These are the four walls of a control box on a hand-guided lifting tool, to IP54; floor and lid are separate plates. Positions count from the circuit board's centre and the back of the 3 mm floor.
The board is 84 × 104 mm. Four 7 mm hexagon posts on 92 × 122 mm hold the lid 60 mm above the floor, on 3 mm foam to be squeezed by a third. Four sockets with M16 stubs and 24 mm flanges enter from the top, 22 mm from the back. The right side is held by M6 screws from inside, 53 mm above and 45 mm below the centre, at 16.5 and 51.5 mm from the back; head and washer are 5.3 mm high. Twelve a year.

Four walls without a seam are a slice of rectangular tube. This one is 6063-T6, 120 × 150 mm with 3 mm walls, sawn to length, drilled, welded to the floor and powder coated. The joint with the floor then needs no gasket. A tube of this size with 6 mm corners is not a common stock section, and a die does not pay for 0.7 m a year. If no stockist has it, the same walls are folded from 3 mm sheet 5052-H32 as two U-shaped halves with 3 mm inside radii, welded halfway up the left and right sides and ground flush.

The posts set the length. They hold the lid 60 mm above the floor and the foam is squeezed to 2 mm, so the walls are 58 mm high.

Inside, the box is 114 mm wide. That leaves about 7 mm between posts and wall, enough for the M6 heads and washers at 5.3 mm. The inner height of 144 mm leaves 20 mm above the board for socket stubs, nuts and cable bends.

The socket holes are 16.25 mm wide at 25 mm pitch, which keeps the 24 mm flanges 1 mm apart. The side holes are 6.6 mm.

CAD program (OpenSCAD, mm):

```openscad
// Display frame: x is to the right, y up, and z runs from the back of the floor toward the lid, so FRONT points down.

$fn = 96;
eps = 0.01;

CLEAR_6 = 6.6;  // clearance hole for ISO coarse thread M6
LEFT = [0, -90, 0];  // rotations that turn +z to the way a hole goes
FRONT = [90, 0, 0];
CLAMP_PITCH = 35;
DISPLAY_CLAMP_ZS = [-105, -203];
DISPLAY_W = 120;
DISPLAY_H = 150;
DISPLAY_WALL = 3;
DISPLAY_R = 6;
DISPLAY_DEPTH = 58;
DISPLAY_FLOOR = 3;
DISPLAY_BACK = 34;
DISPLAY_Z = -158;
SOCKET_XS = [-37.5, -12.5, 12.5, 37.5];
SOCKET_Z = 22;
SOCKET_THREAD = 16;
DISPLAY_BOLTS = [for (z = DISPLAY_CLAMP_ZS, s = [-1, 1]) [z - DISPLAY_Z, DISPLAY_BACK + s * CLAMP_PITCH / 2]];

module holes(points, way, d, depth) {
    for (p = points)
        translate(p)
            rotate(way)
                translate([0, 0, -eps])
                    cylinder(d = d, h = depth + 2 * eps);
}

module slab(length, width, thickness, r, low = 0) {
    translate([0, 0, low])
        linear_extrude(thickness)
            offset(r)
                square([length - 2 * r, width - 2 * r], center = true);
}

difference() {
    slab(DISPLAY_W, DISPLAY_H, DISPLAY_DEPTH, DISPLAY_R, DISPLAY_FLOOR);
    slab(DISPLAY_W - 2 * DISPLAY_WALL, DISPLAY_H - 2 * DISPLAY_WALL, DISPLAY_DEPTH + 2 * eps, DISPLAY_R - DISPLAY_WALL, DISPLAY_FLOOR - eps);
    holes([for (x = SOCKET_XS) [x, DISPLAY_H / 2, SOCKET_Z]], FRONT, SOCKET_THREAD + 0.25, DISPLAY_WALL);
    holes([for (b = DISPLAY_BOLTS) [DISPLAY_W / 2, b[0], b[1]]], LEFT, CLEAR_6, DISPLAY_WALL);
}
```
